On top of the polypropylene tank this part holds the upright mist tube, which users pull out by hand. Zero is the floor of the shallow filling well in the tank's top, 9 mm below the tank's highest face; the part stands on that floor. The chimney below it is 75.7 mm wide there and narrows to 74.6 mm at 15 mm down. The tube is plastic pipe 75 mm outside, up to 0.3 mm over size and 70 mm inside, sealed by an O-ring 75 x 2. A loose cover with a 126 mm hole lies from 5 to 9 mm up. A push of 20 N may come 564 mm up, and condensed disinfectant runs down inside the tube and must return to the chimney. The order is 200 a year.

The push makes 20 x 0.564 = 11.3 N m at the tank's top, so I want a wide foot. A 124 mm flange just fits the cover's hole and gives a broad ring to weld. The material is polypropylene, to weld to the tank, turned from a slug in two set-ups because 200 a year don't pay for a mould.

The socket is 75.4 mm wide, for the largest pipe, and 33 mm deep. Its O-ring groove, 78.6 mm across, squeezes the 2 mm cord by a tenth. That seals, and still lets the tube slide out by hand.

The tube stands on a ledge with a 62 mm bore, narrower than the tube's own. Condensate runs over the ledge and down a 74 mm spigot, 15 mm into the chimney, past the welded joint. Outside, a cone leads from the rim to an 86 mm neck.

The part in CadQuery (millimetres):

```python
"""Collar."""

import math
import cadquery as cq

ATOM_TOP = 780
DRAFT = 2
CHIMNEY_D = 70
WAIST_Z = 690
COVER_SHEET = 4
RECESS_Z = ATOM_TOP - COVER_SHEET
FILL_Z = RECESS_Z - 5
PIPE_D = 75
COLLAR_D, COLLAR_RIM, COLLAR_NECK, COLLAR_CONE, COLLAR_H = 124, 15, 86, 35, 41
COLLAR_SEAT, COLLAR_SPIGOT, COLLAR_BORE = 8, 15, 62
RING_GROOVE = (78.6, 2.8)
RING_Z = 32


def half_section(*points):
    """The face to be turned about z, from (diameter, z) corners."""
    return cq.Workplane("XZ").polyline([(d / 2, z) for d, z in points]).close()


def rim(d, z):
    """Picks the round edge of diameter d at height z."""
    return lambda e: e.geomType() == "CIRCLE" and abs(e.radius() - d / 2) < 0.01 and abs(e.Center().z - z) < 0.01


def chimney(z):
    """Its bore, drafted both ways from the waist."""
    return CHIMNEY_D + 2 * abs(z - WAIST_Z) * math.tan(math.radians(DRAFT))


grooved = True

socket, spigot = PIPE_D + 0.4, round(chimney(FILL_Z - COLLAR_SPIGOT) - 0.6, 1)  # metric PVC pipe is up to 0.3 over size
collar = (
    half_section((COLLAR_BORE, -COLLAR_SPIGOT), (spigot, -COLLAR_SPIGOT), (spigot, 0), (COLLAR_D, 0), (COLLAR_D, COLLAR_RIM), (COLLAR_NECK, COLLAR_CONE),
                 (COLLAR_NECK, COLLAR_H), (socket, COLLAR_H), (socket, COLLAR_SEAT), (COLLAR_BORE, COLLAR_SEAT))
    .revolve(360, (0, 0, 0), (0, 1, 0))
    .edges().filter(rim(spigot, -COLLAR_SPIGOT)).chamfer(1)
    .edges().filter(rim(COLLAR_D, COLLAR_RIM)).fillet(8)
    .edges().filter(rim(COLLAR_NECK, COLLAR_CONE)).fillet(6)
    .edges().filter(rim(COLLAR_NECK, COLLAR_H)).fillet(2)
    .edges().filter(rim(socket, COLLAR_H)).chamfer(1)
)
if grooved:
    collar = collar.cut(
        cq.Workplane("XY", origin=(0, 0, RING_Z)).circle(RING_GROOVE[0] / 2).extrude(RING_GROOVE[1] / 2, both=True)
    )

result = collar
```
